- Fixed pin for a double gear that links wheel and brush drives on a pool robot. It must also keep the gear from sliding off.
- Datum: floor of a blind hole in an ASA boss; the hole is 5.93 mm across and 15.5 mm deep.
- The gear reaches out to 38 mm. Its bore is 6.2 mm and bears between 16 and 30 mm; at the outer face the bore is 6.6 mm, in a hub at least 12 mm across.
- The gear needs about 0.5 mm of play at its outer face.
- Tooth loads square to the pin: 80 N at 34 mm and 61 N at 12 mm, in any directions.
- Room beyond the gear: free to 65 mm.
- Wet, with sand; no grease.
- Yearly need: 80,000.

At 80,000 a year a headed pin beats a turned one: one blow on stainless wire makes shank and head, and no retaining ring is needed.

The shank is 6.02 mm across. That gives 0.09 mm of press in the boss and 0.18 mm of running play in the gear, enough for grit to wash out. A short taper at the tip starts it in the hole.

The press alone won't keep the gear on for good: ASA creeps, and a smooth shank loses its grip while the tooth loads rock it. So the pin has a diamond knurl, rolled on after heading, from 1 to 7 mm from the tip and 6.12 mm across its crests: that bites 0.095 mm a side into the boss and still passes through the gear's 6.2 mm bore. Straight ridges would slide back out along their own furrows. The model shows the knurl as a plain band over its crests.

Under the head the shank is 38.5 mm long, so with the tip on the hole's floor the gear keeps 0.5 mm of play. The head is 10 mm across, larger than the 6.6 mm bore mouth and smaller than the hub it faces, and 2 mm thick.

If both tooth loads bend the pin the same way at the boss's mouth, they make 80 x 18.5 + 61 x 3.5 = 1,690 N mm, or 79 MPa.

The model, in FreeCAD:

```python
"""Gear pin."""

import FreeCAD as App
import Part
from FreeCAD import Vector

PIN_D = 6  # fixed pins of the outer gears
PIN_FOOT = 133.5  # their inner ends, measured across the robot from its middle, as is PINION_X
GEAR_W = 8
PINION_X = 163.5  # inner face of the pinions in the wheels
PIN_L = PINION_X + GEAR_W + 0.5 - PIN_FOOT
PIN_KNURL = (1, 7)  # from the tip: a diamond knurl, rolled on after heading and drawn as a plain band
KNURL_D = 6.12  # across its crests; it must pass through the gear's 6.2 bore
GEAR_PIN = [(0, 0), (PIN_D / 2 - 0.4, 0), (PIN_D / 2 + 0.01, 0.8), (PIN_D / 2 + 0.01, PIN_KNURL[0]), (KNURL_D / 2, PIN_KNURL[0] + 0.2), (KNURL_D / 2, PIN_KNURL[1] - 0.2), (PIN_D / 2 + 0.01, PIN_KNURL[1]), (PIN_D / 2 + 0.01, PIN_L), (5, PIN_L), (5, PIN_L + 1.6), (4.6, PIN_L + 2), (0, PIN_L + 2)]

points = [Vector(x, 0, z) for x, z in GEAR_PIN]
profile = Part.Face(Part.makePolygon(points + points[:1]))
pin = profile.revolve(Vector(0, 0, 0), Vector(0, 0, 1), 360)

result = pin
Part.show(result)
```
